Warm air leaving a cooling duct must not turn back inside the drone station's body, so the gap between duct and side wall needs closing at both ends of the duct: 10,000 pieces a year. The duct is 104 mm wide and 141 mm high inside, and stops 6 mm short of the wall's inner face; from the floor of the duct, the wall's slotted vent spans 42.5 to 142.5 mm and is wider than the duct, with a rim 2 mm proud of the wall along its lower edge; the slotted face within the rim lies 0.5 mm further out than the wall's inner face. From the floor of the duct up to 32 mm, the wall opens into a hollow skirt. The side wall is pushed on last, along the duct, and may be off by a millimetre; the fan inside stands at an 88 mm opening.

The gap is uneven, and its far side arrives last and out of sight. A soft block that is squeezed as the wall goes on closes it without fasteners.

The collar is moulded foam, 16 mm thick. It is glued 7.5 mm deep into the duct's mouth and stands out 8.5 mm. The gap is 6 mm, so the wall presses it by 2.5 mm. Over the vent's rim it is pressed by 4.5 mm. Beside and above the window it meets the slotted face, 6.5 mm from the duct, which presses it by 2 mm, and still by 1 mm at the worst. Glued a millimetre deeper, it would be pressed there by only 1 mm: a millimetre of error would leave nothing, and warm air could slip past.

Its outline is that of the duct, 104 x 141 mm, with 1° of draft toward the wall. The window is 92 x 88 mm and lies 46.5 to 134.5 mm above the floor, inside the height of the vent. Its 81 cm² exceed the 61 cm² of the fan's opening, so it does not throttle the air. Below the window the foam blocks the part of the mouth that faces the hollow skirt, the strip of wall above it and the vent's rim.

CAD program (CadQuery, mm):

```python
"""Vent collar."""

import cadquery as cq

BODY_LOW = 55
DRAFT = 1
SHEET = 2.5
LIGHT_SHEET = 1.5  # the duct's sheet
FLOOR_TOP = BODY_LOW + SHEET
TUNNEL_Y = 52
TUNNEL_TOP = 200
COLLAR_T = 16  # 7.5 are glued into the duct's mouth, and 8.5 stand out
COLLAR_WINDOW = (92, 88)
COLLAR_Z = 148


def centred(length, width, r):
    return cq.Sketch().rect(length, width).vertices().fillet(r)


TEC_LOW = TUNNEL_TOP - LIGHT_SHEET


def collar_window():
    return (
        cq.Workplane("XY", origin=(0, COLLAR_Z, 0))
        .placeSketch(centred(*COLLAR_WINDOW, 6))
        .extrude(COLLAR_T, taper=DRAFT)
    )


def make_vent_collar():
    """Closes the duct's mouth against the slotted vent, so that no warm air turns back inside the body.
    y counts from the ground under the station, so the duct's floor lies at y = 57.5; z runs toward the side wall."""
    return (
        cq.Workplane("XY", origin=(0, (FLOOR_TOP + TEC_LOW) / 2, 0))
        .placeSketch(centred(2 * TUNNEL_Y, TEC_LOW - FLOOR_TOP, 3))
        .extrude(COLLAR_T, taper=DRAFT)
        .cut(collar_window())
    )


result = make_vent_collar()
```
